On a rice transplanter, a blower's air has to be shared among six fertilizer meters through one straight pipe under the hopper. Measured from the blower's end, hoses of 18 mm outside diameter leave upward at 38, 268, 545, 775, 1,052 and 1,282 mm. The blower's outlet, 60 mm outside and 56 mm inside, butts against that end; a bought 56 mm sealing cap is pressed into the other, not more than 1,400 mm away. Two upright 40 mm square steel posts of the frame stand behind the pipe, centred at 370 and 950 mm, and carry it. The blower gives 3 m³ a minute, and the air is damp and dusty with fertilizer. We need 2,000 a year.

All six meters should get about the same air, so the pipe must be roomy compared with its outlets. A 60 × 2 mm tube has a bore of 2,460 mm², against at most 6 × 254 = 1,530 mm² for the six 18 mm hoses, and the air enters at 0.05 / 0.00246 = 20 m/s. The same bore suits the blower's outlet and the cap without any turned end. The butt joint at the blower does not seal by itself, though: each millimetre of gap opens π × 56 = 176 mm², over a tenth of the six hoses' area. So a rubber sleeve of 60 mm bore, 40 mm long, goes over both ends, with a hose clip on each. With 20 mm on the pipe it stops 6 mm short of the first hole, which leaves room for the rim of that hole's grommet. It is slid wholly onto the pipe before this grommet goes in, and back over the joint once the blower stands in its place.

I make it of S235 tube because it can be welded straight to the two posts. It is sawn to 1,380 mm, which leaves 98 mm beyond the last hose for the cap. The six 24 mm holes go through the top wall only, all in one line, so one drilling set-up does them. They take bought rubber grommets that grip an 18 mm hose: in a plain 18 mm hole the hose would stand loose, and 2 mm of wall neither grips nor seals it. They are cut 6 mm deep, since at the sides of a 24 mm hole the wall ends 4.7 mm down. Powder coating goes on with the frame and protects the outside; fertilizer dust in the bore remains the rust risk.

The model, in CadQuery:

```python
"""Air manifold.

It lies along z from the blower's end, and +x is up. METERS_Y and MANIFOLD_FROM count from the machine's middle, 660 mm from that end.
"""

import cadquery as cq

SIDES = (-1, 1)  # left, right

HOPPER_HALF = 760
BIN = 2 * HOPPER_HALF / 3
METERS_Y, MANIFOLD_FROM, AIR_HOSE = [k * BIN + s * 115 for k in (-1, 0, 1) for s in SIDES], -660, 18
GROMMET_HOLE = AIR_HOSE + 6  # for a rubber grommet that grips and seals the hose


def make_air_manifold():
    """A clipped rubber sleeve joins it to the blower's outlet."""
    d, wall = 60, 2
    length = HOPPER_HALF - 40 - MANIFOLD_FROM
    tube = cq.Workplane("XY").circle(d / 2).circle(d / 2 - wall).extrude(length)
    holes = (
        cq.Workplane("YZ", origin=(d / 2, 0, 0))
        .pushPoints([(0, y - MANIFOLD_FROM) for y in METERS_Y])
        .circle(GROMMET_HOLE / 2)
        .extrude(-6)
    )
    return tube.cut(holes)


result = make_air_manifold()
```
